A turning ball screw tries to spin the nut block that it drives. A straight rail inside the barrel has to stop that over the whole stroke; this is the rail.

Sizes are from the cylinder's axis, lengths from the barrel's middle.
- Barrel: a flat 11.2 wide, 31 above the axis. Five countersunk M4 screws come through it at a pitch of 64, the third in the middle; their tips end 24.8 above the axis.
- Acetal shoe on the nut block: slot 10 wide and 28 long, floor at 22.5, top at 29.5. It travels from -118 to +131.
- End pieces leave at least 149 each way.
- Twist: 7.1 N m peak, either way, at up to 500 mm/s.
- Side play in the slot: about 0.1.

Make 500 a year.

The part is a straight bar with one precise dimension, its width. C45 key steel is sawn to length, its ends are milled, the holes are tapped in a jig, and the flanks are ground to 9.9 mm for the 0.1 mm play. Ground steel is also a good partner for acetal.

It is 8 mm high, so its lower face lies 23 above the axis and clears the slot's floor by 0.5 mm. The shoe touches only the flanks, over 6.5 mm of height. Twist gives 7.1 / 0.026 = 270 N, about 1.5 MPa on the shoe.

At 280 mm long it reaches 140 each way, past both ends of the shoe's travel and short of the end pieces. Chamfers of 1 mm at the end corners lead the shoe on during assembly.

The M4 threads go right through. The screw tips stop 1.8 mm short of the lower face.

The model, in build123d:

```python
"""Guide key.

The origin is the bar's own middle, 27 above the cylinder's axis; y points away from that axis, z along it.
"""

from build123d import *

KEY_SCREW = 4
KEY_PITCH = 64
KEY_SCREWS = 5
KEY_W, KEY_H, KEY_L, KEY_PLAY, KEY_LEAD = 10, 8, 280, 0.1, 1
KEY_HOLES = [(k - (KEY_SCREWS - 1) / 2) * KEY_PITCH for k in range(KEY_SCREWS)]  # from the barrel's middle


def radial(r, z, angle=0):
    """A place at radius r, whose z points outward."""
    return Rot(0, 0, angle) * Location((r, 0, z), (0, 90, 0))


with BuildPart() as key:
    Box(KEY_W - KEY_PLAY, KEY_H, KEY_L)
    chamfer(key.edges().filter_by(Axis.Y), KEY_LEAD)
    with Locations(*[radial(KEY_H / 2, z, 90) for z in KEY_HOLES]):
        Hole(KEY_SCREW / 2)

result = key.part
```
